The palm is the frame of a small two-finger gripper. X runs from the centre plane, Y back from the box front, Z up; sizes in mm.

- Link roots: vertical 7.96 journals at (±16.6, 39) and (±34.6, 54.9). Link hubs are 18.4 apart about Z 20, with a 1 mm washer at each.
- Links sweep at Z 2–7 and 33–38, the upper inner two from Z 30 near their roots, where their gear teeth mesh on the centre plane. Closed finger knuckles, radius 5, stand at (±37.9, −5).
- Box: sits at Z 41; M3 screws at (0, 16.8) and (±17, 65); 4 mm hole at (0, 2), 4 × 4.8 slot at (0, 65).
- Laser: 6 × 10.5 barrel on the centre plane, held from below by a cover screwed at (±13.5, 3.5). Its 5.9 × 4.5 plug rises at (0, 9.8).
- Wrist plate: 40 wide, face at Y 69; 7.2 square hole on its corner at Z 20; side threads at Y 72.8, Z 17 and 32.
- Load: 3 N m knock at the roots.
- Indoors; 100 a year.

Everything here hangs on four parallel bores, so I want them in one piece and reamed in one jig. I print it in PETG on a flat underside at Z 12.

The plate is 6 mm thick. Bosses 16 mm tall fill the 18.4 mm between hubs, less two washers and 0.4 mm of end play. If one 8 mm bore took the whole knock, it would see 6 × 3000 / (8 × 16²) = 9 MPa at its ends.

The front edge sweeps back 30 degrees, which clears the closed knuckles by about 6.5 mm. A hollow column and a rear block rise to Z 41 with heat-set inserts and two 3.8 mm pegs. The column's duct is 8 × 6.4 mm, so the laser's plug passes.

At the rear, two cheeks embrace the wrist plate, and a 7 mm square key locates it. The key stands on its corner, so its lower faces slope at 45 degrees and print without support.

The part in CadQuery (millimetres):

```python
"""Palm."""

from math import cos, radians, sin, tan
import cadquery as cq

M3_CLEAR = 3.4
M3_SINK_D = 6.72
M3_INSERT_D = 4.0
INSERT_HOLE_L = 7.0
LEAD_IN = 0.4
SEAM_BREAK = 0.3
PIVOT_SPAN, PIVOT_BEARING = 24.0, 45.0  # outer pivot from inner pivot, on the finger
TOE_IN = 3.5
ROOT_Y = 39.0
MODULE = 1.5
TEETH = 22
CENTRE_PLAY = 0.2
PITCH_R = MODULE * TEETH / 2
ROOT_X = PITCH_R + CENTRE_PLAY / 2
FINGER_DEPTH = 36.0
PIN_HEAD_T = 4.0
POCKET_DEPTH = 2.0
LOW_Z = PIN_HEAD_T - POCKET_DEPTH
HIGH_Z = LOW_Z + FINGER_DEPTH
MID_Z = (LOW_Z + HIGH_Z) / 2
SEAM_Z = 41.0
BOSS_D = 13.0
BOSS_H = 16.0
BEARING_D = 8.0
PALM_Z, PALM_T, PALM_CHAMFER = MID_Z - BOSS_H / 2, 6.0, 1.4
PALM_FRONT_Y, PALM_FRONT_X, PALM_FRONT_R, PALM_SWEEP = -4.0, 16.5, 20.0, 30.0
PALM_SHOULDER_X, PALM_EAR, PALM_CORNER_R = 43.0, (46.5, 43.0), 7.0
PALM_HIP = (40.5, 63.0)
SIDE_WINDOW = [(11.0, 19.0), (38.0, 19.0), (40.0, 43.0), (25.5, 47.0), (25.5, 29.0), (11.0, 29.0)]
MID_WINDOW_W, MID_WINDOW_L, WINDOW_R = 9.0, 30.0, 3.0  # too narrow for a finger to reach the mesh
COLUMN_W, COLUMN_FRONT_Y, COLUMN_R = 16.0, -2.5, 3.0
COLUMN_BACK_Y, COLUMN_SCREW_Y, COLUMN_LUG_D = 15.0, 16.8, 8.4
DUCT_W, DUCT_L, DUCT_R, DUCT_Y = 8.0, 6.4, 1.0, 9.8  # passes the laser's plug
PEG_D = 3.8
PEG_H = 2.4
COLUMN_PEG_Y = 2.0
WRIST_W, WRIST_T, WRIST_FACE_Y, WRIST_R, BAY_X, BAY_W = 48.0, 8.0, 69.0, 2.0, 8.5, 8.0
TAIL_SCREW_X = 17.0
WRIST_Y = WRIST_FACE_Y - WRIST_T / 2
PLATE_W = 40.0
PLATE_PLAY = 0.1
KEY_AF = 7.0
KEY_H = 2.4
CHEEK_L, CHEEK_R, CHEEK_SCREW_Y, CHEEK_SCREW_HEIGHTS = 8.2, 0.8, 3.8, (-3.0, 12.0)
LASER_D = 6.0
LASER_L = 10.5
LASER_PLAY = 0.4
LASER_SWING = 1.0
APERTURE_D, LASER_LIP = 4.4, 1.2
HOLDER_SCREW_X = 13.5
HOLDER_SCREW_Y = 3.5
LASER_SEAT_D = LASER_D + LASER_PLAY
SPAN_X = PIVOT_SPAN * cos(radians(PIVOT_BEARING - TOE_IN))
SPAN_Y = PIVOT_SPAN * sin(radians(PIVOT_BEARING - TOE_IN))
INNER_ROOT, OUTER_ROOT = (ROOT_X, ROOT_Y), (ROOT_X + SPAN_X, ROOT_Y + SPAN_Y)
COLUMN_H = SEAM_Z - PALM_Z


def both_sides(*points):
    """Each point on the right, then on the left."""
    return [(side * p[0], *p[1:]) for p in points for side in (1, -1)]


ROOTS = both_sides(INNER_ROOT, OUTER_ROOT)
FRAME_SCREWS = [(0, COLUMN_SCREW_Y), *both_sides((TAIL_SCREW_X, WRIST_Y))]
PEGS = [(0, COLUMN_PEG_Y), (0, WRIST_Y)]
HOLDER_SCREWS = both_sides((HOLDER_SCREW_X, HOLDER_SCREW_Y))


def at_height(z, y=0):
    return cq.Workplane("XY", origin=(0, y, z))


def palm_plate():
    shoulder = (PALM_SHOULDER_X, PALM_FRONT_Y + (PALM_SHOULDER_X - PALM_FRONT_X) * tan(radians(PALM_SWEEP)))
    front, back = (PALM_FRONT_X, PALM_FRONT_Y), (WRIST_W / 2 + PALM_CORNER_R, WRIST_FACE_Y)
    right = [front, shoulder, PALM_EAR, PALM_HIP, back]
    plate = at_height(PALM_Z).polyline(right + [(-x, y) for x, y in reversed(right)]).close().extrude(PALM_T)
    plate = plate.edges("|Z and <Y").fillet(PALM_FRONT_R)
    plate = plate.edges("|Z").filter(lambda e: e.Center().y > 0).fillet(PALM_CORNER_R)
    return plate.faces(">Z").edges().chamfer(PALM_CHAMFER)


def rounded_box(width, front, back, radius, height):
    return (
        at_height(PALM_Z, (front + back) / 2)
        .rect(width, back - front)
        .extrude(height)
        .edges("|Z")
        .fillet(radius)
    )


def laser_room():
    """Aperture, barrel seat and wire way, half in the palm and half in the holder."""
    axis = cq.Plane((0, PALM_FRONT_Y, PALM_Z), (1, 0, 0), (0, 1, 0))
    return (
        cq.Workplane(axis)
        .circle(APERTURE_D / 2)
        .extrude(DUCT_Y - PALM_FRONT_Y + DUCT_L / 2)
        .union(
            cq.Workplane(axis)
            .workplane(offset=LASER_LIP)
            .slot2D(LASER_SWING + LASER_SEAT_D, LASER_SEAT_D)
            .extrude(LASER_L + LASER_PLAY)
        )
    )


side_window = at_height(PALM_Z).polyline(SIDE_WINDOW).close().extrude(PALM_T).edges("|Z").fillet(WINDOW_R)
mid_window = rounded_box(MID_WINDOW_W, ROOT_Y - MID_WINDOW_L / 2, ROOT_Y + MID_WINDOW_L / 2, WINDOW_R, PALM_T)
palm = palm_plate().cut(side_window).cut(side_window.mirror("YZ")).cut(mid_window)

# Column foot and wrist block carry the housing
column = rounded_box(COLUMN_W, COLUMN_FRONT_Y, COLUMN_BACK_Y, COLUMN_R, COLUMN_H).union(
    at_height(PALM_Z, DUCT_Y)
    .slot2D(2 * (COLUMN_SCREW_Y - DUCT_Y) + COLUMN_LUG_D, COLUMN_LUG_D, 90)
    .extrude(COLUMN_H)
)
bay = rounded_box(BAY_W, WRIST_FACE_Y - 1.5 * WRIST_T, WRIST_FACE_Y - WRIST_T / 2, WRIST_R, COLUMN_H)
wrist = (
    rounded_box(WRIST_W, WRIST_FACE_Y - WRIST_T, WRIST_FACE_Y + CHEEK_L, CHEEK_R, COLUMN_H)
    .cut(bay.translate((BAY_X, 0, 0)))
    .cut(bay.translate((-BAY_X, 0, 0)))
    .cut(
        at_height(PALM_Z, WRIST_FACE_Y)
        .box(PLATE_W + 2 * PLATE_PLAY, CHEEK_L, COLUMN_H, centered=(True, False, False))
    )
)
palm = palm.union(column).union(wrist).faces(">Z").edges().chamfer(SEAM_BREAK)
pegs = at_height(SEAM_Z).pushPoints(PEGS).circle(PEG_D / 2).extrude(PEG_H).faces(">Z").edges().chamfer(LEAD_IN)
palm = palm.union(pegs)
palm = palm.cut(at_height(SEAM_Z).pushPoints(FRAME_SCREWS).circle(M3_INSERT_D / 2).extrude(-INSERT_HOLE_L))

# Root bearings
palm = (
    palm.union(at_height(PALM_Z).pushPoints(ROOTS).circle(BOSS_D / 2).extrude(BOSS_H))
    .cut(at_height(PALM_Z).pushPoints(ROOTS).circle(BEARING_D / 2).extrude(BOSS_H))
    .edges("%CIRCLE")
    .filter(lambda e: abs(2 * e.radius() - BEARING_D) < 1e-4)
    .chamfer(LEAD_IN)
)

# Laser seat, wire duct and the holder's screws
palm = (
    palm.cut(laser_room())
    .cut(rounded_box(DUCT_W, DUCT_Y - DUCT_L / 2, DUCT_Y + DUCT_L / 2, DUCT_R, COLUMN_H))
    .cut(at_height(PALM_Z).pushPoints(HOLDER_SCREWS).circle(M3_CLEAR / 2).extrude(COLUMN_H))
)

# The wrist plate goes between the cheeks onto a square key, and is screwed from the sides
palm = (
    palm.edges("|Z and >Y")
    .filter(lambda e: abs(e.Center().x) < PLATE_W / 2 + LEAD_IN)
    .chamfer(LEAD_IN)
)
key = (
    cq.Workplane("XY")
    .box(KEY_AF, KEY_H, KEY_AF, centered=(True, False, True))
    .faces(">Y")
    .edges()
    .chamfer(LEAD_IN)
    .rotate((0, 0, 0), (0, 1, 0), 45)
    .translate((0, WRIST_FACE_Y, MID_Z))
)
palm = palm.union(key)
for side in (1, -1):
    cheek = cq.Plane((side * WRIST_W / 2, WRIST_FACE_Y + CHEEK_SCREW_Y, MID_Z), (0, side, 0), (side, 0, 0))
    palm = (
        palm.copyWorkplane(cq.Workplane(cheek))
        .pushPoints([(0, z) for z in CHEEK_SCREW_HEIGHTS])
        .cskHole(M3_CLEAR, M3_SINK_D, 90, (WRIST_W - PLATE_W) / 2)
    )

result = palm
```
